Needed: the part that carries the back shell of a giant's hand and stiffens the palm plate under it. Two go on each hand, four a year.

The palm plate is 12 mm thick and 753 mm long, weldable aluminium, with a window from 110 to 380 mm below its wrist end. The parts stand on its back, 170 mm to either side of the middle, beside that window.

The shell rests on each part at two spots and is held there by one M6 screw apiece. Measured from the plate's wrist end and up from its back face, the spots lie at 227 mm and 190 mm high, nearly parallel to the plate, and at 644 mm and 134 mm high, where the shell falls 14° towards the fingers. Allow 190 N of shell load on each part. Rain gets in.

An upright rib along the plate does both jobs: it holds the shell at the right height and gives a thin plate depth beside its window. It is laser-cut from 12 mm 5052, which welds to the palm plate and resists rain.

It runs 723 mm along the plate, from 20 mm below the wrist end to 10 mm short of the other.

Two flats, each 40 mm long, are cut at the shell's own angles, so the shell lies flat and isn't bent by its screws. In the middle of each, an M6 hole goes 18 mm deep into the edge. The 12 mm plate leaves 3 mm beside the thread.

Between the seats the edge dips, with a 30 mm radius at the bottom, to 45 mm above the plate. The shell needs no support there, and metal at the end of a long arm costs torque at every joint above. The 45 mm that stay still keep the plate stiff.

The model, in build123d:

```python
"""Back rib. x points up from the palm plate and z toward the wrist; the plate's back face lies at x = 100, and its wrist end at z = -20."""

import math
from collections import namedtuple
from build123d import *

Shell = namedtuple("Shell", "ridge ends half crown wall draft edge")
PALM_X, PALM_T, PALM_TOP_T, KNUCKLES = 88, 12, 20, -835
WEB_END = 62
SHELL_Y, SEAM_X, SEAM_ANGLE, RIM_GAP = 40, 90, 19, 1  # the two shells meet in a plane that leans toward the fingertips
BACK_SHELL = Shell([(55, 0), (45, 140), (-10, 220), (-360, 335), (-700, 365), (-850, 310), (-930, 0)], (-820, 60), 380, 300, 3.5, 4, 14)
BACK_SEATS = ((2, 0.45), (3, 0.65))
RIB_T = 12
RIB_LAND = 20
RIB_TAP = 18


def outline(*nodes, plane=Plane.XZ):
    """A sketch through corners (x, z) and, anticlockwise, round circles (x, z, r); a negative r is a hollow."""
    nodes = [(*n, 0)[:3] for n in nodes]
    heads = [math.atan2(b[1] - a[1], b[0] - a[0]) - math.asin((b[2] - a[2]) / math.dist(a[:2], b[:2])) for a, b in zip(nodes, nodes[1:] + nodes[:1])]
    on = lambda n, head: (n[0] + n[2] * math.sin(head), n[1] - n[2] * math.cos(head))
    with BuildSketch(plane) as sketch:
        with BuildLine():
            for k, node in enumerate(nodes):
                if node[2]:
                    way = math.copysign(1, node[2])
                    sweep = way * (way * (heads[k] - heads[k - 1]) % math.tau)
                    ThreePointArc(on(node, heads[k - 1]), on(node, heads[k - 1] + sweep / 2), on(node, heads[k]))
                Line(on(node, heads[k]), on(nodes[(k + 1) % len(nodes)], heads[k]))
        make_face()
    return sketch.sketch


def plate(sketch, t):
    extrude(sketch, t / 2, both=True)


def drill(d, spots, plane=Plane.XZ, depth=None):
    with Locations(plane), Locations(*spots):
        Hole(d / 2, depth)


SEAM = Pos(SEAM_X, SHELL_Y, 0) * Rot(0, SEAM_ANGLE, 0)
SHELLS_AT = {way: SEAM * Plane((way * RIM_GAP, 0, 0), x_dir=(0, 0, 1), z_dir=(way, 0, 0)).location for way in (1, -1)}  # of the back and the palm


def facet(shell, k, share=0):
    """The plane of one of a shell's ridge facets, so far along it."""
    a, b = (Vector(x, 0, z) for x, z in shell.ridge[k:k + 2])
    return Plane(a + (b - a) * share, x_dir=a - b, z_dir=(a - b).cross(Vector(0, 1, 0)))


def rib_seats(shell, seats, way):
    """The two flats that a rib offers its shell, and the ends (x, z) of each, toward the wrist first."""
    flats = [Plane(Pos(0, -SHELL_Y, 0) * SHELLS_AT[way] * facet(shell, *seat).offset(-shell.wall).location) for seat in seats]
    return flats, [[tuple(flat.from_local_coords((run, 0)))[::2] for run in (RIB_LAND, -RIB_LAND)] for flat in flats]


flats, (upper, lower) = rib_seats(BACK_SHELL, BACK_SEATS, 1)
x = PALM_X + PALM_T
with BuildPart() as part:
    plate(outline((x, KNUCKLES + WEB_END + 10), *lower[::-1], (x + 75, (upper[1][1] + lower[0][1]) / 2, -30), *upper[::-1], (x, -2 * PALM_TOP_T)), RIB_T)
    for flat in flats:
        drill(6, [(0, 0)], flat, RIB_TAP)

result = part.part
```
